Design the cover for the lower end of a vertical spindle housing, which must also limit the spindle's swing to 90° with 2° of overtravel at each end. The housing's end face is the datum: it is 82 mm across, with six M4 threads on a 71 mm circle, the first at 30°; a 42 mm bearing outer ring ends flush with it, is pressed downward by a spring and must stay free to float, and a 32 mm lock nut reaches 6 mm below it. A drive pulley 106 mm across turns with its top face 6 mm below the datum and carries a 6 mm stop pin at radius 26 mm, whose tip ends 1 mm below the datum and which moves from 135° to 225°; the drive can press it against the stop with 6 N·m, and 200 covers are needed a year.

Only 6 mm lies between housing and pulley, and the cover has to be a bearing guard and an end stop in that space. It is a disc turned from aluminium 6061-T6, 82 mm across and 5 mm thick, which leaves 1 mm to the pulley. The six M4 screws are therefore countersunk; any raised head would rub.

The 37 mm bore clears the lock nut by 2.5 mm all round. A recess 43 mm across and 0.5 mm deep keeps the cover off the floating outer ring, yet the lip inside it still stops the ring from dropping out.

An arc slot, milled after turning, takes the stop pin. It is 6.9 mm wide, and its end centres lie at 134° and 226°. The 0.45 mm of play at radius 26 mm adds 1° at each end, which gives the 2° of overtravel. The pin reaches 4 mm into the slot: 6 N·m / 0.026 m = 231 N on 6 x 4 mm is 10 MPa.

CAD program (build123d, mm):

```python
"""Bearing cap. z = 0 is its lower face, toward the pulley; z = 5 lies on the housing's end face."""

import math
from build123d import *

UP = (0, 0, 1)
DOWN = (0, 0, -1)
UNDER_FACE = (Align.CENTER, Align.CENTER, Align.MAX)


def polar(radius, angle):
    return radius * math.cos(math.radians(angle)), radius * math.sin(math.radians(angle))


def bolt_circle(diameter, count, start=0):
    return [polar(diameter / 2, start + 360 * k / count) for k in range(count)]


CLEAR = {2.5: 2.9, 3: 3.4, 4: 4.5, 5: 5.5, 6: 6.6, 8: 9}
FLANGE_D = 82
HOUSING_BORE = 37
HOUSING_SCREWS = bolt_circle(71, 6, 30)
SPINDLE_BEARING = (20, 27, 42, 12)  # 6004: bore, inner ring, outside, width
BEARING_FLOAT = 0.5
CAP_H = 5
SWING, SWING_OVER = 90, 2
STOP_PIN_R = 26
STOP_PIN_D = 6
STOP_PIN_ANGLE = 135


def seat(at, way):
    """A place on a face: z points out of the face."""
    return Location(Plane(origin=at, z_dir=way))


def level(points, z):
    return [(x, y, z) for x, y in points]


def turned(*profile, mode=Mode.ADD):
    """Revolves a profile of (diameter, z) about the z axis."""
    revolve(Face(Wire.make_polygon([(d / 2, 0, z) for d, z in profile])), Axis.Z, mode=mode)


def holes(points, way, d, depth):
    with Locations(*[seat(at, way) for at in points]):
        Cylinder(d / 2, depth, align=UNDER_FACE, mode=Mode.SUBTRACT)


def countersunk(points, way, d, depth):
    """Clearance holes for ISO 10642 heads."""
    holes(points, way, CLEAR[d], depth)
    with Locations(*[seat(at, way) for at in points]):
        Cone(d / 2, 1.12 * d, 0.62 * d, align=UNDER_FACE, mode=Mode.SUBTRACT)


with BuildPart() as cap:
    turned((HOUSING_BORE, 0), (FLANGE_D, 0), (FLANGE_D, CAP_H - 0.5), (FLANGE_D - 1, CAP_H), (HOUSING_BORE, CAP_H))
    holes([(0, 0, CAP_H)], UP, SPINDLE_BEARING[2] + 1, BEARING_FLOAT)
    countersunk(level(HOUSING_SCREWS, 0), DOWN, 4, CAP_H)
    with BuildSketch():  # the slot's ends stop the swing, and its side play is one degree
        with BuildLine(mode=Mode.PRIVATE):
            arc = CenterArc((0, 0), STOP_PIN_R, STOP_PIN_ANGLE - SWING_OVER + 1, SWING + 2 * SWING_OVER - 2)
        SlotArc(arc, STOP_PIN_D + 0.9)
    extrude(amount=CAP_H, mode=Mode.SUBTRACT)

result = cap.part
```
